Each time a digit wheel in a pipette's counter completes a turn, this pinion passes one digit on to the next wheel; a counter has two of them, so 80,000 are needed a year. It runs on a 2 mm steel axle, 9.8 mm from the wheels' axis, in a gap from −0.1 to +3.5 mm between two drums, measured from its underside. The driven wheel's 20-tooth gear, module 0.7, reaches up to 1.15 mm; the driving wheel has two such teeth from 1.2 mm up, which must turn the pinion exactly a quarter turn, and a locking disc of 7.5 mm radius from 2.4 mm up, open only between those teeth, which must hold it still otherwise. Tooth force is at most 40 N mm / 7 mm = 5.7 N, the shell leaves 3.7 mm round the axle, and the counter is steamed at 121 °C.

With the wheels' 7 mm pitch radius, 2.8 mm is left for the pinion: eight teeth of module 0.7. Two driving teeth then move it by two of eight, the quarter turn asked for.

The locking comes from teeth of two lengths. All eight stand up to 2.25 mm and mesh with both wheels. Only every second one goes on to 3.4 mm, beside the disc. At rest two long teeth straddle the disc's edge, and neither way is free. The tooth between them points at the wheels' axis and reaches to 9.8 − 3.4 = 6.4 mm from it, which would run 1.1 mm into the disc, so it has to end below.

The 2.1 mm bore turns freely on the axle and has a lead-in at its foot. About 1 mm of wall remains under the teeth, except at the upper end, where the last 0.5 mm of the long teeth stands free.

PEEK runs on the steel axle and bears the steam. The part draws straight from a three-plate mould, with a pin gate on its upper end, at the root of a long tooth. The pinion has only 3.6 − 3.4 = 0.2 mm of end play between the drums, while a pin gate's stub can stand 0.1 to 0.3 mm proud: on a flat end it could rub on the drum or jam the counter. The upper end is therefore sunk by 0.5 mm from the bore out to 2.1 mm from the axis, just past the teeth's root, so that the stub lies at least 0.5 − 0.3 = 0.2 mm below the long teeth, which still reach 3.4 mm.

The model, in CadQuery:

```python
"""Carry pinion."""

import math
import cadquery as cq

PLAY = 0.1
LEAD_IN = 0.4
GAP = 0.2
WHEEL_PITCH = 7
LOCK_T = 1.1
DRUM_T = 3.4
MODULE = 0.7
PINION_TEETH = 8
AXLE_D = 2
PINION_T = WHEEL_PITCH - DRUM_T - GAP
GATE_POCKET = 0.5  # sinks the gate's stub below the long teeth
POCKET_R = 2.1  # just past the teeth's root


def gear(module, teeth, kept=None, backlash=0.2):
    """A gear's outline with the evenly spaced teeth numbered in kept, or all."""
    kept = kept or range(teeth)
    pitch = module * teeth / 2
    root = module * (teeth / 2 - 1.1)
    # involute teeth of 20 degrees
    base, tip = pitch * math.cos(math.radians(20)), pitch + 0.85 * module
    unwound = lambda r: math.tan(math.acos(base / r)) - math.acos(base / r)
    half = lambda r: (math.pi * module / 2 - backlash) / (2 * pitch) + unwound(pitch) - unwound(r)
    at = lambda r, angle: (r * math.cos(angle), r * math.sin(angle))
    step = 2 * math.pi / len(kept)

    outline = cq.Workplane("XY").moveTo(*at(root, kept[0] * 2 * math.pi / teeth - half(base)))
    for k in kept:
        mid = k * 2 * math.pi / teeth
        outline = (
            outline.lineTo(*at(base, mid - half(base)))
            .threePointArc(at(pitch, mid - half(pitch)), at(tip, mid - half(tip)))
            .lineTo(*at(tip, mid + half(tip)))
            .threePointArc(at(pitch, mid + half(pitch)), at(base, mid + half(base)))
            .lineTo(*at(root, mid + half(base)))
            .threePointArc(at(root, mid + step / 2), at(root, mid + step - half(base)))
        )
    return outline.close()


pinion = (
    gear(MODULE, PINION_TEETH)
    .extrude(PINION_T - LOCK_T - PLAY / 2)
    .union(gear(MODULE, PINION_TEETH, range(1, PINION_TEETH, 2)).extrude(PINION_T))
    .faces("<Z")
    .workplane(origin=(0, 0, 0))
    .cskHole(AXLE_D + 0.1, AXLE_D + 2 * LEAD_IN, 90)
    .faces(">Z")
    .workplane(origin=(0, 0, 0))
    .circle(POCKET_R)
    .cutBlind(-GATE_POCKET)
)

result = pinion
```
